Between the stator housing and the brake housing of a 40 mm servo motor, a 12 mm long section lets the power leads in. Datum: its front face, z rearward, y up.

- Both neighbours have a 37 mm bore, 2.9 mm deep, sealed by O-rings of 1 mm cord.
- The front neighbour's corners are hollowed to R3.8 about (±16.26, ±16.26); the rear one's are full, at 20.5 mm radius.
- Four M2.5 screws pass at (±17.6, ±10.2). A 2 mm dowel at (10.2, -17.6) enters each neighbour by 3.5 mm.
- The stator's potted end turns, 33.6 mm across, reach in from the front to z 3.1.
- A circuit board, 33.2 mm across, lies at z 3.1 to 4.3; its plug is mated from the rear.
- A cable outlet sits on top at y = 20, held by M2 screws at x ±8.2, z 3. Leads enter through a bush 11 x 5.2 mm, z 3.4 to 8.6.
- An earth tag needs an M2.5 screw at (13.4, 0), z 13, on bare metal.
- IP65, up to 95 °C.
- Loads: brake torque 0.7 N m, thrust 59 N.
- 20,000 yearly.

Many pieces meet in 12 mm, so most of this ring is interface. Die-cast A380 gives the changing outline and the earth boss in one shot; turning, drilling and milling finish the seats.

A spigot of 36.96 mm stands on each face, 2.8 mm long, with an O-ring groove. From the front the inside is bored to 34 mm, which clears the end turns by 0.2 mm and the board by 0.4 mm all round. The bore stops at z 8.8, just short of the earth boss, which is 4 mm thick and gives the M2.5 thread its length. The boss faces the open rear, so the tag can be screwed on after the leads are in.

The corner hollows run out within 8 mm as cones, which lead from the slim front outline to the full rear one and still draw from the die.

The top is milled flat at y = 20, flush with the housing in front, since the outlet lies across both. Its M2 holes are blind, 3.9 mm deep in a wall of about 5 mm, so no water follows the threads.

The model, in FreeCAD:

```python
"""Lead bracket. Its front face is z = 0; names that end in _AT count from the motor's flange face, 54 mm in front of it."""

import math
import FreeCAD as App
import Part
from FreeCAD import Vector

FRAME = 40
HALF = FRAME / 2
MOUNT_PCD = 46
TIE_X, TIE_Y = 17.6, 10.2
LOBE_R = HALF - TIE_X
CORNER_R = 20.5
CORNER_BLEND_R = 1
RAMP_L = 10
TIE_HOLE_D = 2.8
LEAD_BRACKET_AT = 54
BRAKE_HOUSING_AT = 66
LEAD_BRACKET_L = BRAKE_HOUSING_AT - LEAD_BRACKET_AT
STOCK = 0.4  # left on a casting for turning
SKIN_DRAFT = 0.5  # degrees; this short body is drafted by twice as much
BOSS_DRAFT = 3
REGISTER_D = 37
SPIGOT_D = REGISTER_D - 0.04
SPIGOT_BORE, SPIGOT_CAST_BORE = 34, 33.6
SPIGOT_L, SPIGOT_EDGE = 2.8, 0.2
GROOVE_FROM, GROOVE_W, GROOVE_D = 0.5, 1.3, 35.45  # in each spigot; squeezes the ring by 22% and is 78% full
DOWEL_D = 2
PITCH = {2: 0.4, 2.5: 0.45, 3: 0.5}  # ISO metric coarse
OUTLET_SCREW_AT, OUTLET_SCREW_X = 57, 8.2
OUTLET_EAR_R = 2.6
OUTLET_TAP_L = 3.9
WINDOW_W, WINDOW_FROM_AT, WINDOW_TO_AT, WINDOW_R = 11, 57.4, 62.6, 1.6
EARTH_R = 13.4
EARTH_BOSS_R = 3
EARTH_FROM_AT = 63
EARTH_AT = 67
LEAD_BORE_AT = EARTH_FROM_AT - 0.2  # the lead bracket is bored up to the earth boss
CORNERS = ((1, 1), (-1, 1), (-1, -1), (1, -1))
Z = Vector(0, 0, 1)


def polar(radius, angle):
    return Vector(radius * math.cos(math.radians(angle)), radius * math.sin(math.radians(angle)), 0)


def lean(height, angle):
    """How far a drafted wall moves over its height."""
    return height * math.tan(math.radians(angle))


TIE_PLACES = [Vector(sx * TIE_X, sy * TIE_Y, 0) for sx, sy in CORNERS]
MOUNT_PLACES = [polar(MOUNT_PCD / 2, 45 + 90 * k) for k in range(4)]
RELIEF_R = (MOUNT_PLACES[0] - TIE_PLACES[0]).Length - LOBE_R  # 3.8: room for an ISO 4762 M4 head, its float in the hole, and paint
DOWEL_PLACE = Vector(TIE_Y, -TIE_X, 0)  # in a lobe that has no tie screw


def revolved(points):
    """A closed outline of (radius, z), revolved about z."""
    outline = [Vector(r, 0, z) for r, z in points]
    return Part.Face(Part.makePolygon(outline + outline[:1])).revolve(Vector(0, 0, 0), Z, 360)


def body_section(z, inset=0.0):
    """The body's outline at height z, drawn in by inset."""
    lobe, other, origin = Vector(TIE_X, TIE_Y, 0), Vector(TIE_Y, TIE_X, 0), Vector(0, 0, 0)
    lobe_r = LOBE_R - inset

    def scaled(v, length):
        return v * (length / v.Length)

    def mirrored(v):
        return Vector(v.y, v.x, 0)

    def arc(centre, a, b):
        return a, centre + scaled(a + b - centre * 2, (a - centre).Length), b

    far, near = CORNER_R + CORNER_BLEND_R, LOBE_R + CORNER_BLEND_R
    turn = math.degrees(math.acos((far**2 + lobe.Length**2 - near**2) / (2 * far * lobe.Length)))
    hollow = polar(far, math.degrees(math.atan2(TIE_Y, TIE_X)) + turn)
    side, waist = Vector(HALF - inset, TIE_Y, 0), lobe + scaled(hollow - lobe, lobe_r)
    foot = scaled(hollow, CORNER_R - inset)
    arcs = [
        arc(lobe, side, waist),
        arc(hollow, waist, foot),
        arc(origin, foot, mirrored(foot)),
        arc(mirrored(hollow), mirrored(foot), mirrored(waist)),
        arc(other, mirrored(waist), mirrored(side)),
    ]
    edges = []
    for quarter in (0, 90, 180, 270):
        place = App.Placement(Vector(0, 0, z), App.Rotation(Z, quarter))
        start, end = place.multVec(Vector(side.x, -side.y, 0)), place.multVec(side)
        edges.append(Part.LineSegment(start, end).toShape())
        for points in arcs:
            edges.append(Part.Arc(*[place.multVec(p) for p in points]).toShape())
    return Part.Wire(edges)


def seat_section(z, inset=0.0):
    """The outline of the stock for the outlet's seat at height z, drawn in by inset."""
    x = OUTLET_SCREW_X + OUTLET_EAR_R + STOCK - inset
    low, high = HALF + STOCK - 1.5 + inset, HALF + STOCK - inset
    return Part.makePolygon([Vector(-x, low, z), Vector(x, low, z), Vector(x, high, z), Vector(-x, high, z), Vector(-x, low, z)])


def earth_boss_section(z, end, inset=0.0):
    """The earth boss's outline at height z, drawn in by inset; it ends at x = end, within the wall."""
    r = EARTH_BOSS_R + 0.2 - inset
    a, b = Vector(EARTH_R, r, z), Vector(EARTH_R, -r, z)
    c, d = Vector(end, -r, z), Vector(end, r, z)
    return Part.Wire([
        Part.Arc(a, Vector(EARTH_R - r, 0, z), b).toShape(),
        Part.LineSegment(b, c).toShape(),
        Part.LineSegment(c, d).toShape(),
        Part.LineSegment(d, a).toShape(),
    ])


def tap_depth(d, depth):
    """How far the tap goes in a blind hole of that depth."""
    return round(depth - 1.5 * PITCH[d] - 0.05, 2)


def tapped_hole(d, depth, point=118):
    """A blind tapped hole from z = 0 upward: the thread, some plain hole, and the drill's point."""
    r = (d - PITCH[d]) / 2
    drilled = revolved([(0, 0), (r, 0), (r, depth), (0, depth + lean(r, 90 - point / 2))])
    return drilled.fuse(Part.makeCylinder(d / 2, tap_depth(d, depth))).removeSplitter()


def spigot_cut(face, way):
    """What the lathe takes off round a spigot that stands on the face at that z and points that way, with its O-ring groove."""
    r, groove_r, end, out = SPIGOT_D / 2, GROOVE_D / 2, face + way * SPIGOT_L, face + way * (SPIGOT_L + 2)
    near, far = face + way * GROOVE_FROM, face + way * (GROOVE_FROM + GROOVE_W)
    return revolved([(r, face), (30, face), (30, out), (15, out), (15, end), (r - SPIGOT_EDGE, end), (r, end - way * SPIGOT_EDGE),
                     (r, far), (groove_r, far), (groove_r, near), (r, near)])


def spigot_bore_cut(end, floor):
    """The bore of a spigot that ends at that z; it takes the potted end turns."""
    r, way = SPIGOT_BORE / 2, math.copysign(1, floor - end)
    return revolved([(r - 1, end), (r + SPIGOT_EDGE, end), (r, end + way * SPIGOT_EDGE), (r, floor), (r - 1, floor)])


def lead_bracket_casting():
    """As it leaves the die, which parts at the rear face; the two cores meet under the earth boss."""
    front, rear, waist = -SPIGOT_L - STOCK, LEAD_BRACKET_L + SPIGOT_L + STOCK, EARTH_FROM_AT - LEAD_BRACKET_AT
    mouth_r, spigot_r = SPIGOT_CAST_BORE / 2, SPIGOT_D / 2 + STOCK
    waist_r = mouth_r - lean(waist - front, BOSS_DRAFT)
    parting = LEAD_BRACKET_L + STOCK
    inset = lean(LEAD_BRACKET_L + 2 * STOCK, SKIN_DRAFT * 2)

    casting = Part.makeLoft([body_section(parting), body_section(-STOCK, inset)], True, True)
    seat = Part.makeLoft([seat_section(parting), seat_section(-STOCK, inset)], True, True)  # stock for the outlet's seat
    casting = casting.fuse(seat)
    for place in MOUNT_PLACES:  # the corner reliefs run out here
        casting = casting.cut(Part.makeCone(RELIEF_R, MOUNT_PCD / 2 - CORNER_R - 0.2, RAMP_L, place - Z * STOCK))
    casting = casting.fuse(revolved([(0, front), (spigot_r, front), (spigot_r + 0.1, 0), (spigot_r + 0.1, LEAD_BRACKET_L),
                                     (spigot_r, rear), (0, rear)]))
    casting = casting.cut(revolved([(0, front), (mouth_r, front), (waist_r, waist), (mouth_r, rear), (0, rear)]))

    # earth boss
    boss_l = EARTH_AT - EARTH_FROM_AT
    boss_end = waist_r + 0.8
    boss = Part.makeLoft([earth_boss_section(waist, boss_end),
                          earth_boss_section(waist + boss_l, boss_end, lean(boss_l, BOSS_DRAFT + 1))], True, True)
    return casting.fuse(boss).removeSplitter()


bracket = lead_bracket_casting()
bracket = bracket.cut(spigot_cut(0, -1))
bracket = bracket.cut(spigot_bore_cut(-SPIGOT_L, LEAD_BORE_AT - LEAD_BRACKET_AT))
bracket = bracket.cut(spigot_cut(LEAD_BRACKET_L, 1))
bracket = bracket.cut(Part.makeCylinder(DOWEL_D / 2, LEAD_BRACKET_L, DOWEL_PLACE))
for place in TIE_PLACES:
    bracket = bracket.cut(Part.makeCylinder(TIE_HOLE_D / 2, LEAD_BRACKET_L, place))
bracket = bracket.cut(Part.makeCylinder(2.5 / 2, EARTH_AT - LEAD_BRACKET_AT, Vector(EARTH_R, 0, 0)))  # M2.5

# the outlet's seat, flush with the stator housing
bracket = bracket.cut(Part.makeBox(2 * FRAME, 5, FRAME, Vector(-FRAME, HALF, -HALF)))

# for the leads
window = Part.makeBox(WINDOW_W, 7, WINDOW_TO_AT - WINDOW_FROM_AT,
                      Vector(-WINDOW_W / 2, HALF - 7, WINDOW_FROM_AT - LEAD_BRACKET_AT))
window = window.makeFillet(WINDOW_R, [e for e in window.Edges if e.BoundBox.YLength > 1])
bracket = bracket.cut(window)

for x in (OUTLET_SCREW_X, -OUTLET_SCREW_X):
    hole = tapped_hole(2, OUTLET_TAP_L, point=140)
    hole.Placement = App.Placement(Vector(x, HALF, OUTLET_SCREW_AT - LEAD_BRACKET_AT), App.Rotation(Z, Vector(0, -1, 0)))
    bracket = bracket.cut(hole)

result = bracket.removeSplitter()
Part.show(result)
```
